Behind the 1.2 mm steel front of an oven, something must take the two M4 screws that hold the door lock's keeper, and spread their pull over the sheet. The keeper stands on the outside; its screws are 22 mm apart, one above the other, pass through 6 mm holes in the sheet and reach 8 mm behind the sheet's front face. The lock pulls outward with up to 140 N, 9.5 mm to the inner side of the screws. Fitters must be able to shift the keeper 1 mm in any direction after assembly. From the screws' line there is room 14 mm inward to a mica gasket, 20.5 mm outward to the frame's bend, and 23 mm behind the sheet. 300 a year, in warm dry air.

Threads in the thin sheet would be weak and would fix the keeper's place. A loose bar behind it moves with the keeper: the screws have 1 mm all round in the 6 mm holes, and tightening them clamps the sheet between keeper and bar.

I saw it from 30 x 8 mm flat bar in aluminium 6061-T6. After the 1.2 mm sheet the screws have 6.8 mm of thread in it, ample even though the offset levers the pull up several times. The bar is 240 mm long, so the load goes into a tall strip of the sheet instead of the edges of two holes.

The M4 threads are 4.5 mm off the bar's middle. That puts its edges 10.5 mm inward and 19.5 mm outward of the screws, so it can still shift 1 mm before it meets the frame's bend. A jig drills and taps both holes; the bar is then deburred and left bare.

The model, in build123d:

```python
"""Keeper bar. Origin: its middle, 4.5 mm outward of the screws' line; x points outward, to the frame's bend, and z up."""

from build123d import *

WIDTH = 457
SHEET = 1.2  # cabinet sheet; every fold has an inside radius of one thickness
INNER_W = WIDTH - 2 * SHEET
SHELL_PLAY = 0.4
CHASSIS_W = INNER_W - 2 * SHELL_PLAY
SET_PLAY = 1
BAR = (30, 8)
KEEPER_BAR_L = 240
BAR_X = CHASSIS_W / 2 - 2 * SHEET - SET_PLAY - BAR[0] / 2
KEEPER_X = 204
KEEPER_PITCH = 22


def placed(origin, way, across, spin=0):
    """The place whose z points along way and whose x along across, then spun about z."""
    return Location(Plane(origin, x_dir=across, z_dir=way)) * Rot(0, 0, spin)


def rearward(x, y, z, spin=0):
    return placed((x, y, z), (0, -1, 0), (1, 0, 0), spin)


KEEPER_SCREWS = [(KEEPER_X, s * KEEPER_PITCH / 2) for s in (-1, 1)]
KEEPER_BAR_HOLES = [(x - BAR_X, -BAR[1] / 2, z) for x, z in KEEPER_SCREWS]
length = KEEPER_BAR_L
holes = KEEPER_BAR_HOLES
d = 4

with BuildPart() as bar:
    Box(*BAR, length)
    with Locations(*[rearward(*hole) for hole in holes]):
        Hole(d / 2)

result = bar.part
```
